Each road roller of a rubber-tracked carrier runs on two of these, one either side of the track's guide horns. From the roller's middle plane, the hub offers a shoulder 72 mm across at 28 mm, and outside it a spigot of 66 mm. The track's inner face runs 80 mm from the axis. The horns' outer flanks lie 35 mm from the middle plane at that face and slope in to 28 mm at their tips, 52 mm from the axis. One roller may carry half the loaded machine, so each side takes 1.3 kN, plus side thrust from the horns in turns. It runs in mud and grit at about 100 rpm. Production needs 1,600 a year.

The tread must lie outside the horns, while the hub's shoulder is further in, at 28 mm. A flat disc there would strike the horns, and even clear of them it would give the rubber only a 4 mm edge to run on. I dish it instead: a flat seat at the hub, a cone that leans outward with the horns' flanks, and a cylindrical rim 160 mm across for the tread. The cone clears the horn tips by a little over 1.5 mm and the gap widens toward the rim.

The shape is round with an even wall, so it can be spun from sheet over a simple former, which suits this number better than press tools. I use 4 mm S355 for the side thrust and for wear on the rim. The bends have a 4 mm inside radius.

The 66.3 mm hole slips over the spigot and centres the disc while its flat is welded against the shoulder. Disc and hub are zinc plated together afterwards.

CAD program (build123d, mm):

```python
"""Roller disc. z = 0 is the outer face of its flat, 32 mm from the roller's middle plane; z points away from that plane."""

from build123d import *

ROLLER_R = 80
DISC_T = 4
DISC_FLAT_R = 46
DISC_CONE_H = 10
DISC_H = 21
DISC_BEND = 4
HUB_BOSS = 66


def spun_section(hole, corners, t, bend):
    """Wall of a spun dish whose inside runs from the centre hole through the corners."""
    with BuildSketch(Plane.XZ) as section:
        with BuildLine():
            FilletPolyline((hole / 2, 0), *corners, radius=bend)
            offset(amount=t, side=Side.RIGHT)
        make_face()
    return section.sketch


DISC_INSIDE = [(DISC_FLAT_R, 0), (ROLLER_R - DISC_T, DISC_CONE_H), (ROLLER_R - DISC_T, DISC_H)]
DISC_HOLE = HUB_BOSS + 0.3

with BuildPart() as disc:
    revolve(spun_section(DISC_HOLE, DISC_INSIDE, DISC_T, DISC_BEND))

result = disc.part
```
